- Holds the lower bearing of a vertical lead screw on a flat floor plate.
- Bearing: 35 mm outside, 10 mm bore, 11 mm wide. It stands on the plate, which takes all downward thrust. The outer ring must not turn.
- Upward pull on the bearing: up to 1,400 N, if the drive stalls while lowering.
- Plate: 6 mm thick, with a 28 mm hole on the screw's axis, which clears the bearing's inner ring and the screw's lock nut under it, and four 4.5 mm holes on a 46 mm circle about that axis, reached from below.
- The screw, 16 mm across, rises through the middle; the bearing's inner ring turns with it.
- A nut carriage comes down to 16 mm above the plate.
- Outdoors, in rain. 12 a year.

The plate carries the push, so this piece only has to centre the bearing and hold it down. A turned ring of 6061-T6 does both. The seat and the bore above it are cut in one chucking, so they run true.

The seat is 34.99 mm, a light press on the outer ring, and 11 mm deep like the bearing. Above it a 3 mm shoulder closes in to 28 mm, which leaves the inner ring and the screw free. At 1,400 N the shoulder shears at 1,400 / (π × 35 × 3) = 4 MPa.

The ring is 14 mm high, 2 mm under the carriage. Four M4 threads on the 46 mm circle take screws from below, so no head stands in the carriage's way. An outside diameter of 58 mm leaves 4 mm of metal outside the threads.

CAD program (CadQuery, mm):

```python
"""Screw foot. Holds the lead screw's bearing down on the floor plate, which takes the screw's downward thrust"""

import cadquery as cq

SEAT_FIT = 0.02  # the outer rings are pressed into aluminium
FOOT_D, FOOT_H, FOOT_BORE, FOOT_HOLES, FOOT_BEARING = 58, 14, 28, 46, (10, 35, 11)  # 6300
LEAD_IN = 0.5

seat, width = FOOT_BEARING[1] - SEAT_FIT / 2, FOOT_BEARING[2]
foot = (
    cq.Workplane("XY")
    .circle(FOOT_D / 2)
    .extrude(FOOT_H)
    .cut(cq.Workplane("XY").circle(seat / 2).extrude(width))
    .edges("<Z or >Z")
    .chamfer(LEAD_IN)
    .faces(">Z")
    .workplane(origin=(0, 0, FOOT_H))
    .hole(FOOT_BORE)
    .polarArray(FOOT_HOLES / 2, 45, 360, 4)
    .hole(4)
)

result = foot
```
